A flat link turns the motion of a cam into the swing of a crank. Datum is the cam shaft's axis with the link in its off position, x toward the crank. The link slides 22.2 mm along x, past a fixed-height bush of 17 mm diameter on that axis. It carries three rollers, 16 mm in diameter and 4 mm wide, the cam's two on one face and the guide roller on the other, on pins with 6.03 mm shanks that must not loosen: one at (22.4, 0), pushed by the cam to close; one at (-44.6, 0), pushed to open; and one at (62, -8), which runs in a fixed straight guide. The crank's hardened 8 mm pin starts at (66.4, 9.3) and rises to y = 14.5 and back during the stroke. In normal use it resists with up to 310 N. Between the cam and a fixed plate there is 4.4 mm for the link. Number a year: 20,000.

All the interfaces lie in one plane, so the link is a 4 mm blank, with 0.2 mm of air on each face. C45 is chosen because it can be hardened locally. The crank pin's slot is induction hardened, since the pin slides there under load; the three 6.00 mm roller pin holes stay soft and are reamed for pressing.

A slot 17.2 mm wide lets the link slide over the bush and also guides its tail. The crank pulls 9 to 14.5 mm off the rollers' line and would tilt the link; the bush and the guide roller, 62 to 84 mm apart, hold it straight.

The crank pin's slot is 8.3 mm wide and runs across the stroke, so the pin can rise freely.

About 5 mm of steel is left around both slots. Beside the bush that makes 2 x 5 x 4 = 40 mm², or 8 N/mm² of plain tension at 310 N. The cam pushes the rollers about 4.1 mm off the link's mid-plane, which adds bending of up to 310 x 4.1 = 1270 Nmm; over 10 x 4² / 6 = 26.7 mm³ that is 48 N/mm². Together they make 56 N/mm², and soft C45 yields only above 300 N/mm²; stiffness and blanking decide the width, not strength.

The part in FreeCAD (millimetres):

```python
"""Link."""

import math

import FreeCAD as App
import Part
from FreeCAD import Vector

PLAY = 0.2
SLOT_PLAY = 0.3
BLOCK_X = 77.5
OUTPUT_D = 8
CRANK_SWING = 100
OUTPUT_R = 14.5
LINK_T = 4
LINK_W = 27.2
BUSH_D = 17
ROLLER_D = 16
SHANK_D = 6
ROLLERS = [(22.4, 0), (-44.6, 0), (62, -8)]  # on the open link: one closes, one opens, one guides
STROKE = 2 * OUTPUT_R * math.sin(math.radians(CRANK_SWING / 2))
OUTPUT_X, OUTPUT_Y = BLOCK_X - STROKE / 2, OUTPUT_R * math.cos(math.radians(CRANK_SWING / 2))
LINK_TAIL = ROLLERS[1][0] - ROLLER_D / 2
LINK_OUTLINE = [(LINK_TAIL, -LINK_W / 2, 12), (45, -LINK_W / 2, 10), (55, -16.2, 10), (OUTPUT_X + 9.2, -16.2, 10), (OUTPUT_X + 9.2, OUTPUT_R + 9.3, 8),
                (OUTPUT_X - 9.2, OUTPUT_R + 9.3, 8), (OUTPUT_X - 14, LINK_W / 2, 5), (LINK_TAIL, LINK_W / 2, 12)]


def outline(corners):
    """The face inside corners (x, y, radius)."""
    points = [Vector(x, y, 0) for x, y, radius in corners]
    arcs = []
    for i, (x, y, radius) in enumerate(corners):
        p = points[i]
        back = (points[i - 1] - p).normalize()
        ahead = (points[(i + 1) % len(points)] - p).normalize()
        inward = (back + ahead).normalize()
        half = back.getAngle(ahead) / 2
        reach = radius / math.tan(half)
        middle = p + inward * (radius / math.sin(half) - radius)
        arcs.append((p + back * reach, middle, p + ahead * reach))
    edges = []
    for i, arc in enumerate(arcs):
        edges.append(Part.LineSegment(arcs[i - 1][2], arc[0]).toShape())
        edges.append(Part.Arc(*arc).toShape())
    return Part.Face(Part.Wire(edges))


def slot(a, b, width):
    """The face of a slot with its end arcs centred on a and b."""
    a, b = Vector(*a), Vector(*b)
    along = (b - a).normalize() * (width / 2)
    side = Vector(-along.y, along.x, 0)
    return Part.Face(Part.Wire([
        Part.Arc(b - side, b + along, b + side).toShape(),
        Part.LineSegment(b + side, a + side).toShape(),
        Part.Arc(a + side, a - along, a - side).toShape(),
        Part.LineSegment(a - side, b - side).toShape(),
    ]))


def stamping(corners, thickness, holes=(), slots=()):
    """A flat blank with round holes (x, y, d) and slots (from, to, width)."""
    blank = outline(corners).extrude(Vector(0, 0, thickness))
    for x, y, d in holes:
        blank = blank.cut(Part.makeCylinder(d / 2, thickness, Vector(x, y, 0)))
    for a, b, width in slots:
        blank = blank.cut(slot(a, b, width).extrude(Vector(0, 0, thickness)))
    return blank


LINK = (LINK_OUTLINE, LINK_T, [(x, y, SHANK_D) for x, y in ROLLERS],
        [((-STROKE - 0.5, 0), (0.5, 0), BUSH_D + PLAY), ((OUTPUT_X, OUTPUT_Y - PLAY), (OUTPUT_X, OUTPUT_R + PLAY), OUTPUT_D + SLOT_PLAY)])

result = stamping(*LINK)
Part.show(result)
```
